Where a servo motor's coils turn round the ends of the stator, they must not touch iron. Design the insulator that lies on each end: two to a motor, 12,000 a year.

Heights are from the iron's end face, radii from the shaft's axis. Twelve teeth, 6 mm wide, stand at 30 degrees round a bore of radius 23. Between them are slots to radius 38, lined with 0.3 mm film that stands 2.2 mm above the iron. One coil is wound on each tooth under tension, from radius 25.8 to 34.3, and builds up 4.5 mm. Sheets between the coils reach out to radius 35.9.

The room lies between radii 23.2 and 38, up to 12 mm high. The winding is rated for 155 °C and proof-tested at 1,960 V. Resin fixes everything afterwards.

Twelve teeth need the same insulating seat, and one moulding places them all at once. PPS-GF40 stays stiff enough at 155 °C and fills thin sections.

Each tooth gets a saddle 6 mm wide and 3.5 mm high, with 1 mm radii where the wire bends. The coil then tops out at 8 mm. A lip at the bore rises to 9 mm and stops turns from sliding toward the rotor.

On the outside a ring joins all the saddles, from radius 36 to 37.4, just clear of the sheets between the coils. Its underside is 2.5 mm up, which bridges the film's ends by 0.3 mm. Twelve tapered tabs, 9 mm wide, reach 2 mm into the slots and limit how far the former can turn during winding; they clear the film on the slot floor by 0.3 mm.

The ring and lips have 1 degree of draft, so a two-plate mould with a stepped parting is enough.

The model, in CadQuery:

```python
"""Coil former. Lies on the stack's end: a saddle and a lip for each tooth, under a ring that bridges the liners' ends and whose tabs enter the slots."""

from math import radians, tan
import cadquery as cq

DRAFT = 1.0
MOUNT_PCD = 100
SLOTS = 12
SLOT_PITCH = 360 / SLOTS
TOOTH_W = 6
COIL_IN = 25.8
SADDLE_H, SADDLE_R, FORMER_H, FORMER_TAB_L, FORMER_TAB_W = 3.5, 1, 9, 2, 9
FORMER_LIP_IN, FORMER_RING_IN, FORMER_WALL = 23.7, 36, 1.4
FORMER_RING_AT = SADDLE_H - SADDLE_R


def slope(length, angle):
    return length * tan(radians(angle))


def lathe(profile):
    """Revolves an (r, z) profile about z."""
    return cq.Workplane("XZ").polyline(profile).close().revolve(360, (0, 0, 0), (0, 1, 0))


REACH = MOUNT_PCD / 2 + 12  # a radius beyond every corner

ring_out, lean = FORMER_RING_IN + FORMER_WALL, slope(FORMER_H - FORMER_RING_AT, DRAFT)

saddle = (
    cq.Workplane("YZ", origin=(COIL_IN - 0.5, 0, 0))
    .center(0, SADDLE_H / 2)
    .rect(TOOTH_W, SADDLE_H)
    .extrude(ring_out - COIL_IN)
    .edges("|X and >Z")
    .fillet(SADDLE_R)
)
lip = (
    cq.Workplane("XY", origin=((FORMER_LIP_IN + COIL_IN) / 2, 0, 0))
    .placeSketch(cq.Sketch().rect(COIL_IN - FORMER_LIP_IN, TOOTH_W).vertices().fillet(0.5))
    .extrude(FORMER_H, taper=DRAFT)
)
tooth = saddle.union(lip)

tab_end = FORMER_TAB_W / 2 - slope(FORMER_RING_AT + FORMER_TAB_L, 2 * DRAFT)
tab_sides = (
    cq.Workplane("YZ")
    .polyline([
        (-FORMER_TAB_W / 2, FORMER_RING_AT),
        (-tab_end, -FORMER_TAB_L),
        (tab_end, -FORMER_TAB_L),
        (FORMER_TAB_W / 2, FORMER_RING_AT),
    ])
    .close()
    .extrude(REACH)
)
tab = lathe([
    (FORMER_RING_IN, FORMER_RING_AT),
    (FORMER_RING_IN + 0.15, -FORMER_TAB_L),
    (ring_out - 0.15, -FORMER_TAB_L),
    (ring_out, FORMER_RING_AT),
]).intersect(tab_sides)

former = lathe([
    (FORMER_RING_IN, FORMER_RING_AT),
    (ring_out, FORMER_RING_AT),
    (ring_out - lean, FORMER_H),
    (FORMER_RING_IN + lean, FORMER_H),
])
for i in range(SLOTS):
    former = former.union(tooth.rotate((0, 0, 0), (0, 0, 1), i * SLOT_PITCH))
    former = former.union(tab.rotate((0, 0, 0), (0, 0, 1), (i + 0.5) * SLOT_PITCH))

result = former
```
